An extraction hose draws warm air out of a vacuum pump's cabinet. Design the pipe end that the hose is pushed onto.

- Hose: flexible duct of 50 mm bore, pushed on from above and held by a band.
- Flow: about 0.5 m³/min of room air.
- Below: the pipe stands upright on the cabinet's cover, round a 48.4 mm opening. A 1.2 mm steel flange with a 50.8 mm hole lies on the cover and holds it, without a leak.
- Height: the cover lies 412 mm above the floor, and levelling can add 5 mm. The whole machine may be 550 mm high, so 133 mm are free above the cover.
- The hose is light, but it gets knocked and pulled.
- Quantity: 1,500 a year.

This is a plain length of steel tube, 50.8 mm outside, sawn off, tumbled to take the burrs away, welded into its flange and powder-coated with it. Mild steel S235 welds easily to the steel flange and needs no tooling.

The outside is 0.8 mm over the hose's bore, so the hose stretches a little and seals before the band is tightened. With a 1.2 mm wall the bore is 48.4 mm, equal to the cover's opening, so there is no step in the air's way. At 0.5 m³/min the air moves at 0.5 / 60 / (π/4 x 0.0484²) = 4.5 m/s.

The tube is 61 mm long. The flange takes 1.2 mm of that, and the remaining 59.8 mm is for the hose and its band. Its top is then 473 mm above the floor, or 478 mm with the machine levelled up.

The model, in build123d:

```python
"""Vent stub."""

from build123d import *

Z = Vector(0, 0, 1)
ORIGIN = (0, 0, 0)
CUT = Mode.SUBTRACT
SHEET = 1.2
VENT_D = 50.8
VENT_H = 61


def facing(at, way=Z, across=None):
    """The place at a point, with its z along a way."""
    return Location(Plane(origin=at, x_dir=across, z_dir=way))


def rod(d, length, places=(ORIGIN,), way=Z, mode=Mode.ADD):
    with Locations(*[facing(p, way) for p in places]):
        Cylinder(d / 2, length, align=(Align.CENTER, Align.CENTER, Align.MIN), mode=mode)


def drill(d, depth, places=(ORIGIN,), way=Z):
    rod(d, depth, places, way, CUT)


d = VENT_D
bore = VENT_D - 2 * SHEET
length = VENT_H

with BuildPart() as piece:
    rod(d, length)
    if bore:
        drill(bore, length)

result = piece.part
```
